- Tilting body of a welding robot's wrist, -135 to +90°. 4,000 yearly.
- Datum: bend axis along Y, tool axis along X, crossing at zero.
- Fork faces at y = -62 and +65.
- Right: strain-wave reducer, flange 80 mm on y = -46, spigot 64 mm, eight M3 on 72 mm; greased from top to bottom.
- Left: pivot hub on y = 63, 30 mm spigot, four M3 on 38 mm.
- Front: cap on x = 76; four M4 at (y, z) = (38, 36), (-36, 36), (-36, -36), (50, -46); 4 mm dowels at (4, ±50).
- Behind the cap: 75.4 mm gear on the tool axis, x = 66 to 76, whose bearing sits in the cap, and a 53 mm seal sleeve, x = 51 to 65.
- Gear shaft cartridge: 32 mm, x = 22 to 64, at y = 44, kept in place by an M5 set screw from above at x = 36. Its mesh has no adjustment.
- Bevel gears behind the cartridge: a 29 mm wheel on the gear shaft, and a 15.8 mm pinion that enters from the pivot hub on the bend axis, as far as y = 54. Two M5 plugs on top for the gears' grease.
- A 30 mm cable passes from behind through the middle.
- Peak 56 N·m bending, 30 twisting. Mass counts.

Light weight at the arm's tip, and many seats in one piece, lead to an aluminium casting. A356 in a gravity die gives a clean outside; two sand cores shape the gear and reducer rooms. A third sand core fills the gap between the cheeks: its sides have no draft, and the dish in the right cheek, up to 3 mm deep, would hold a steel core fast. The foundry heat treats it to T6.

Two cheeks stand 51 mm apart, so the 30 mm cable can swing between them as the wrist bends. Their outer faces, at -60 and +63, leave 2 mm to the fork on each side.

The right cheek is round, 94 mm, to fit the reducer. Its eight M3 carry 56/(8×0.036) = 195 N each. Two grooves beside the spigot let grease cross from the upper plug to the lower one.

The left cheek is a block, because it holds the gear shaft's seat. That seat, the gear's bore and the cap's dowel holes are all machined from the front in one setting. This fixes the gear mesh without adjustment. The sleeve's 14 mm seat lies on the same axis.

CAD program (FreeCAD, mm):

```python
"""Wrist body."""

import math

import FreeCAD as App
import Part
from FreeCAD import Vector

PASSAGE_D = 50
PITCH = {3: 0.5, 4: 0.7, 5: 0.8, 6: 1, 8: 1.25, 10: 1.5, 12: 1.75, 16: 2}
SPOT = {3: 6.5, 4: 8, 5: 10, 6: 11, 8: 14, 10: 17.5, 16: 30}
LEAD_IN = 0.5
RELIEF = 0.3  # under the end of a spigot whose shoulder bears
STOCK = 2.5  # cast on faces that are machined
DRAFT = 1.5
WAY = {"+X": Vector(1, 0, 0), "-X": Vector(-1, 0, 0), "+Y": Vector(0, 1, 0), "-Y": Vector(0, -1, 0), "+Z": Vector(0, 0, 1), "-Z": Vector(0, 0, -1)}


def point(way, at, u=0, v=0):
    """The point at `at` on the axis of `way`; u and v are the other two coordinates, in the order x, y, z."""
    return Vector(*{"X": (at, u, v), "Y": (u, at, v), "Z": (u, v, at)}[way[-1]])


def cut(kind, way, at, places, d, depth=0, above=0, turn=0):
    """A machined feature: it is cut from the side `way`, `depth` below its points, and clears what stands `above` them.

    kind: drill, duct (a blind grease way), tap, ream, spot (a screw head's seat), seat (a bore that fits), bore, face
    d: a diameter, or for a rectangular face its two sides and its corner radius
    turn: the angle of a round tool's seam; in an opening it leaves the faces whole
    """
    return kind, way, [point(way, at, *p) for p in places], d, depth, above, turn


def polar(r, angle, centre=(0, 0)):
    return centre[0] + r * math.cos(math.radians(angle)), centre[1] + r * math.sin(math.radians(angle))


def circle_of(count, pcd, start=0, centre=(0, 0)):
    return [polar(pcd / 2, start + 360 * k / count, centre) for k in range(count)]


def oblong(u0, u1, v0, v1, r=0):
    return [(u0, v0, r), (u1, v0, r), (u1, v1, r), (u0, v1, r)]


def stand(way, place, turn=0):
    """The place of a piece whose own Z points along `way`; its X lies along the first other axis, turned by `turn`."""
    x, z = point(way, 0, 1, 0), WAY[way]
    return App.Placement(place, App.Rotation(x, z.cross(x), z, "ZXY") * App.Rotation(Vector(0, 0, 1), turn))


MIDDLE = [(0, 0)]
RIGHT_CHEEK_D, RIGHT_CHEEK, LEFT_CHEEK = 94, (-60, -25), (26, 63)
DISH_D, DISH_Y, PORT_BOSS_D = 68, -28, 13  # the dish in the right cheek's inner face, and the bosses round the reducer's upper plug and the cartridge's set screw
LEFT_CHEEK_SIDE = [(-44, -40, 36), (60, -40), (60, 42), (-46, 42, 8)]  # x, z
RING_X = (48, 76)
RING = [(-57, -57, 50), (62, -58, 14), (62, 57, 44), (-57, 57, 44)]  # y, z
WRIST_CAP_SCREWS = [(38, 36), (-36, 36), (-36, -36), (50, -46)]
WRIST_DOWELS = [(4, 50), (4, -50)]
THROAT = [(-70, RIGHT_CHEEK[1]), (RING_X[0] + 1, RIGHT_CHEEK[1], 16), (RING_X[0] + 1, LEFT_CHEEK[0], 16), (-70, LEFT_CHEEK[0])]  # x, y: the torch cable's way between the cheeks
WAVE_CASE_D = 80
WAVE_SPIGOT = 64
WAVE_Y = -46
WAVE_BOLTS = circle_of(8, 72)
TWIST_TEETH = (14, 74)
LAYSHAFT_Y = sum(TWIST_TEETH) / 2
GEAR_X = 66
TWIST_SLEEVE_SEAT = (53, 14)
WAVE_PORT_Y, WAVE_GROOVES, SPUR_VENT = -38, circle_of(2, 66, 67.5), (70, -12)  # grease crosses the bend reducer from top to bottom
WAVE_PORTS, CARTRIDGE_SCREW = [(x, WAVE_PORT_Y) for x, _ in WAVE_GROOVES], (36, LAYSHAFT_Y)
PIVOT_SPIGOT_D, PIVOT_SPIGOT_L = 30, 2  # centres the pivot hub on the left cheek
PIVOT_SCREWS = circle_of(4, 38, 45)
WRIST_CUTS = [
    cut("face", "+X", RING_X[1], [(2, 0)], (130, 130, 0), 0, STOCK),
    cut("seat", "+X", RING_X[1], MIDDLE, 79, 11),
    cut("bore", "+X", GEAR_X - 1, MIDDLE, PASSAGE_D + 1, 33),
    cut("seat", "+X", GEAR_X - 1, MIDDLE, *TWIST_SLEEVE_SEAT),
    cut("bore", "+X", RING_X[1], [(LAYSHAFT_Y, 0)], 30, 86),
    cut("seat", "+X", RING_X[1], [(LAYSHAFT_Y, 0)], 32, 54, turn=180),
    cut("tap", "+X", RING_X[1], WRIST_CAP_SCREWS, 4, 10),
    cut("ream", "+X", RING_X[1], WRIST_DOWELS, 4, 6),
    cut("face", "-Y", RIGHT_CHEEK[0], MIDDLE, 100, 0, STOCK),
    cut("bore", "-Y", RIGHT_CHEEK[0], MIDDLE, WAVE_CASE_D + 1, WAVE_Y - RIGHT_CHEEK[0]),
    cut("duct", "-Y", WAVE_Y, WAVE_GROOVES, 5, 14.5),
    cut("seat", "-Y", WAVE_Y, MIDDLE, WAVE_SPIGOT, 14.5, turn=67.5),
    cut("tap", "-Y", WAVE_Y, WAVE_BOLTS, 3, 9),
    cut("face", "+Y", LEFT_CHEEK[1], [(10, 0)], (130, 100, 0), 0, STOCK),
    cut("seat", "+Y", LEFT_CHEEK[1], MIDDLE, PIVOT_SPIGOT_D, PIVOT_SPIGOT_L + RELIEF),
    cut("spot", "+Y", LAYSHAFT_Y + 8, MIDDLE, SPOT[10], 0, 9),  # not a screw's seat: the bevel pinion enters here
    cut("tap", "+Y", LEFT_CHEEK[1], PIVOT_SCREWS, 3, 7),
    cut("tap", "+Z", 45, [CARTRIDGE_SCREW], 5, 31),
    cut("tap", "+Z", 42, [(0, LAYSHAFT_Y)], 5, 29),
    cut("tap", "+Z", 56, [SPUR_VENT], 5, 21, 1),
    cut("tap", "+Z", 49, WAVE_PORTS[:1], 5, 23),
    cut("tap", "-Z", -45, WAVE_PORTS[1:], 5, 19),
]


def outline(way, at, corners):
    """A flat face square to `way`, through corners (u, v) or (u, v, radius)."""
    spots, runs = [point(way, at, *c[:2]) for c in corners], []
    for k, corner in enumerate(corners):
        here = spots[k]
        back, on = (spots[k - 1] - here).normalize(), (spots[(k + 1) % len(spots)] - here).normalize()
        r, half = corner[2] if len(corner) > 2 else 0, back.getAngle(on) / 2
        if r:
            runs.append((here + back * (r / math.tan(half)), here + (back + on).normalize() * (r / math.sin(half) - r), here + on * (r / math.tan(half))))
        else:
            runs.append((here,))
    edges = []
    for run, following in zip(runs, runs[1:] + runs[:1]):
        if len(run) > 1:
            edges.append(Part.Arc(*run).toShape())
        edges.append(Part.LineSegment(run[-1], following[0]).toShape())
    return Part.Face(Part.Wire(edges))


def inset(corners, by):
    """The same corners, moved inward."""
    spots = [Vector(c[0], c[1], 0) for c in corners]
    sense, out = math.copysign(1, sum(a.cross(b).z for a, b in zip(spots, spots[1:] + spots[:1]))), []
    for k, corner in enumerate(corners):
        a, b = (spots[k] - spots[k - 1]).normalize(), (spots[(k + 1) % len(spots)] - spots[k]).normalize()
        moved = spots[k] + Vector(-a.y - b.y, a.x + b.x, 0) * (sense * by / (1 + a.dot(b)))
        r = corner[2] if len(corner) > 2 else 0
        out.append((moved.x, moved.y, max(r - by * math.copysign(1, sense * a.cross(b).z), 1) if r else 0))
    return out


def block(way, start, end, corners, draft=0, edge=0):
    """The outline drawn out from start to end, narrowing by the draft, with its far edge rounded."""
    near = outline(way, start, corners)
    if draft:
        far = outline(way, end, inset(corners, abs(end - start) * math.tan(math.radians(draft))))
        solid = Part.makeLoft([near.OuterWire, far.OuterWire], True, True)
    else:
        solid = near.extrude(point(way, end - start))
    if edge:
        axis = point(way, 1)
        solid = solid.makeFillet(edge, [e for e in solid.Edges if abs(e.CenterOfMass.dot(axis) - end) < 1e-4])
    return solid


def turned(profile, way="Z", centre=(0, 0)):
    """A profile of (diameter, position) or (diameter, position, radius), revolved."""
    flat = {"X": "Z", "Y": "Z", "Z": "Y"}[way[-1]]
    corners = [((h, d / 2) if way[-1] == "X" else (d / 2, h)) + tuple(r) for d, h, *r in profile]
    base = point(way, 0, *centre)
    return outline(flat, 0, corners).translated(base).revolve(base, point(way, 1), 360)


def rod(d, start, end, way="Z", centre=(0, 0)):
    return turned([(0, start), (d, start), (d, end), (0, end)], way, centre)


def boss(d, start, end, way="Z", centre=(0, 0), edge=0, draft=DRAFT):
    """A round boss that narrows by the draft from start to end."""
    return turned([(0, start), (d, start), (d - 2 * abs(end - start) * math.tan(math.radians(draft)), end, edge), (0, end)], way, centre)


def cutter(kind, d, depth, above):
    """What one place of a machined feature takes away, under z = 0."""
    top = above + 0.5
    if isinstance(d, tuple):
        return block("Z", -depth, top, oblong(-d[0] / 2, d[0] / 2, -d[1] / 2, d[1] / 2, d[2]))
    if kind == "tap":
        core, drilled = d - PITCH[d], depth + 2 * PITCH[d]
        return turned([(0, top), (d, top), (d, -depth), (core, -depth), (core, -drilled), (0, -drilled - 0.18 * core)])
    if kind == "duct":
        return turned([(0, top), (d, top), (d, -depth), (0, -depth - 0.18 * d)])
    if kind == "seat":
        return turned([(0, top), (d + 2 * LEAD_IN, top), (d + 2 * LEAD_IN, 0), (d, -LEAD_IN), (d, -depth), (0, -depth)])
    return rod(d, -depth, top)


def machine(body, features):
    """Cuts machined features out of the body."""
    for kind, way, points, d, depth, above, turn in features:
        tool = cutter(kind, d, depth, above)
        for p in points:
            body = body.cut(tool.transformed(stand(way, p, turn).toMatrix()))
    return body


def wrist_body_body():
    body = block("X", RING_X[1] + STOCK, RING_X[0], RING, DRAFT, 6)
    for piece in (
        boss(RIGHT_CHEEK_D, RIGHT_CHEEK[0] - STOCK, RIGHT_CHEEK[1] - 1, "Y", (0, 0), 6),
        block("Y", -5, -50, [(15, -26), (38, -30, 14), (58, -46), (58, 46), (38, 30, 14), (15, 26)], 12),
        block("Y", LEFT_CHEEK[1] + STOCK, LEFT_CHEEK[0] + 0.5, LEFT_CHEEK_SIDE, DRAFT, 4),
        block("Y", 30, 5, oblong(20, 58, -38, 40)),
    ):
        body = body.fuse(piece)
    body = body.removeSplitter()
    body = body.cut(block("Z", -70, 70, THROAT))
    body = body.cut(boss(DISH_D + 4, DISH_Y + 8, DISH_Y, "Y", (0, 0), 1.5, 20))
    for at, top in ((WAVE_PORTS[0], 49), (CARTRIDGE_SCREW, 45)):
        body = body.fuse(boss(PORT_BOSS_D, top - 12, top, "Z", at, 1.5))
    return body.removeSplitter()


def wrist_body_rooms():
    gears = turned([(0, 20), (46, 20), (46, GEAR_X + 2), (74, GEAR_X + 2), (74, 100), (0, 100)], "X")
    return (gears.fuse(rod(25, -7, 100, "X", (LAYSHAFT_Y, 0))).removeSplitter(),
            turned([(0, -35), (WAVE_SPIGOT - 5, -35), (WAVE_SPIGOT - 5, WAVE_Y - STOCK), (WAVE_CASE_D - 4, WAVE_Y - STOCK), (WAVE_CASE_D - 4, -90), (0, -90)], "Y"))


part = wrist_body_body()
for room in wrist_body_rooms():
    part = part.cut(room)
part = machine(part, WRIST_CUTS)

result = part.removeSplitter()
Part.show(result)
```
